A robot's pedestal reaches out sideways from its foot like a bracket. Its underside is open, and your part closes it, so that the pedestal works as a box.

Datum: middle of the foot's sole, x outward, z up. Two side plates have inner faces at y = ±78. Their lower edge runs from (x 193, z 89) to (1160, 299), turns upward with a 56 mm radius and ends at (1175, 365). A cross web's face is at x = 113. The top plate's underside is at z = 365. A rib between the sides ends at z = 172, from x = 520 to 530; stay below it.

Two platen screws at x = 150, y = ±55 bear at z = 20 and need 55 mm above that to go in. Bending at the foot end reaches 3.8 kN m, and twist 800 N m. Quantity: 300 a year.

As the lower flange of the box, the plate lies some 280 mm below the top plate. If it took the whole bending moment alone, it would carry 3,800 / 0.28 = 13.6 kN. On 156 × 6 mm that is about 15 MPa, so stress doesn't set the thickness. I take 6 mm S235 as a common plate that welds well to the 10 mm sides.

One laser-cut strip, 156 mm wide, fills the gap between the sides. It follows their lower edge about 2 mm inside it, which leaves a ledge for the long welds. The outer end is rolled upward at a 48 mm inside radius, so there is no joint at the nose.

The inner end starts at z = 74 beside the web. It rises from there, and leaves about 60 mm over the two platen screws. At the rib it passes underneath with roughly 2 mm to spare.

The part in FreeCAD (millimetres):

```python
"""Belly plate."""

import FreeCAD as App
import Part
from FreeCAD import Vector

Y = Vector(0, 1, 0)
SKIN_T = 6
PED_INSIDE = 78
BELLY_PATH = [(114.5, 74), (1158.5, 300.5, 48), (1172.5, 363.5)]


def both(half):
    return -half, half


def pad(span, outline):
    """Extrudes an outline of (x, z, radius) corners over a span of Y."""
    points = [Vector(x, span[0], z) for x, z, radius in outline]
    face = Part.Face(Part.makePolygon(points + points[:1]))
    solid = face.extrude(Y * (span[1] - span[0]))
    for x, z, radius in outline:
        if radius:
            middle = Vector(x, (span[0] + span[1]) / 2, z)
            edge = min(solid.Edges, key=lambda e: e.CenterOfMass.distanceToPoint(middle))
            solid = solid.makeFillet(radius, [edge])
    return solid


def folded(span, path, t):
    """A strip of sheet along a path, with its thickness to the left; a corner's third number is its inner radius, else t."""
    points = [Vector(p[0], 0, p[1]) for p in path]
    lefts = [(b - a).normalize().cross(Y) for a, b in zip(points, points[1:])]
    near, far = [], []
    for corner, point, before, after in zip(path, points, [lefts[0], *lefts], [*lefts, lefts[-1]]):
        inner, turn = corner[2] if len(corner) > 2 else t, after.cross(before).y
        radii = (0, 0) if abs(turn) < 1e-6 else (inner + t, inner) if turn > 0 else (inner, inner + t)
        other = point + (before + after) * (t / (1 + before.dot(after)))
        near.append((point.x, point.z, radii[0]))
        far.append((other.x, other.z, radii[1]))
    return pad(span, near + far[::-1])


belly = folded(both(PED_INSIDE), BELLY_PATH, SKIN_T)

result = belly
Part.show(result)
```
